On each axis of a small positioning machine the two cut ends of a toothed belt (HTD 3M, 15 mm wide) must be joined to the moving plate. Measured from the plate's underside and from the line of its two M4 screws, 22 mm apart, the belt's middle runs 13 mm down and its toothed face 8.2 mm to one side; the returning strand's toothed face is 10.2 mm to the other side, a fixed deck lies 27 mm down, and a flat 2 mm plate with two M3 screws, 18.6 mm apart across the belt, will press on the belt's back. One belt end pulls with up to 310 N and the net force on the plate reaches 198 N, in either direction; 1,200 are needed a year.

The belt must be held by its teeth, since friction on a smooth block would depend on the screws' torque.

I mill a block of 6061-T6, 36 mm long, 15.2 mm thick and 26 mm high. Its face lies in the plane of the belt's toothed side, so the belt runs in straight. Ten grooves, 2 mm wide and 1.3 mm deep, follow the 3 mm pitch, five for each end. At 310 N that is 62 N a tooth. The grooves run the full height, so the cutter passes straight through. The middle is left plain, where the M3 screws pass above and below the belt. Each belt end is cut just behind its fifth tooth, 3 mm short of the middle: a sixth tooth would find no groove and hold the belt about 1.2 mm off the face.

The M4 threads go 12 mm deep from the top. The belt's 198 N acts 13 mm below the plate and tips the block about its end: 198 x 13 / 29 = 89 N on the far screw, little for an M4.

The block ends 1 mm above the deck, and its back stays 3 mm from the returning strand's face, about 2 mm from the tips of its teeth.

CAD program (OpenSCAD, mm):

```openscad
// Belt jaw. x runs along the belt; z = 0 is the deck, the plate's underside is z = 27, and the line of the M4 screws is y = 1.

$fn = 96;
eps = 0.01;

PITCH = 0.7;  // M4

RAIL_SEAT = 1;
BLOCK_H = 28;
GUIDE_H = BLOCK_H - RAIL_SEAT;
BELT_PITCH = 3;
PULLEY_D = 18.34;
BELT_MID = 14;
JAW_L = 36;
JAW_Y = [-6, PULLEY_D / 2];
JAW_LOW = 1;
JAW_GROOVE = [2, 1.3];
JAW_GROOVES = [for (k = [0:11]) let (x = (k - 11 / 2) * BELT_PITCH) if (abs(x) > BELT_PITCH) x];
JAW_HOLES = [[-11, 1], [11, 1]];
CAP_HOLES = [[0, BELT_MID - 9.3], [0, BELT_MID + 9.3]];

// A hole down from z = 0, open at the top.
module hole(d, depth) {
    translate([0, 0, -depth])
        cylinder(d = d, h = depth + eps);
}

module tapped_blind(m, pitch, depth) {
    hole(m, depth);
    hole(m - pitch, depth + 2 * pitch);
}

difference() {
    translate([-JAW_L / 2, JAW_Y[0], JAW_LOW])
        cube([JAW_L, JAW_Y[1] - JAW_Y[0], GUIDE_H - JAW_LOW]);

    for (x = JAW_GROOVES)  // for the HTD 3M teeth; each belt end stops 3 short of the middle
        translate([x - JAW_GROOVE[0] / 2, JAW_Y[1] - JAW_GROOVE[1], JAW_LOW - eps])
            cube([JAW_GROOVE[0], JAW_GROOVE[1] + eps, GUIDE_H - JAW_LOW + 2 * eps]);

    for (p = JAW_HOLES)
        translate([p[0], p[1], GUIDE_H])
            tapped_blind(4, PITCH, 12);

    for (p = CAP_HOLES)
        translate([p[0], JAW_Y[1], p[1]])
            rotate([-90, 0, 0])
                hole(3, JAW_Y[1] - JAW_Y[0] + eps);
}
```
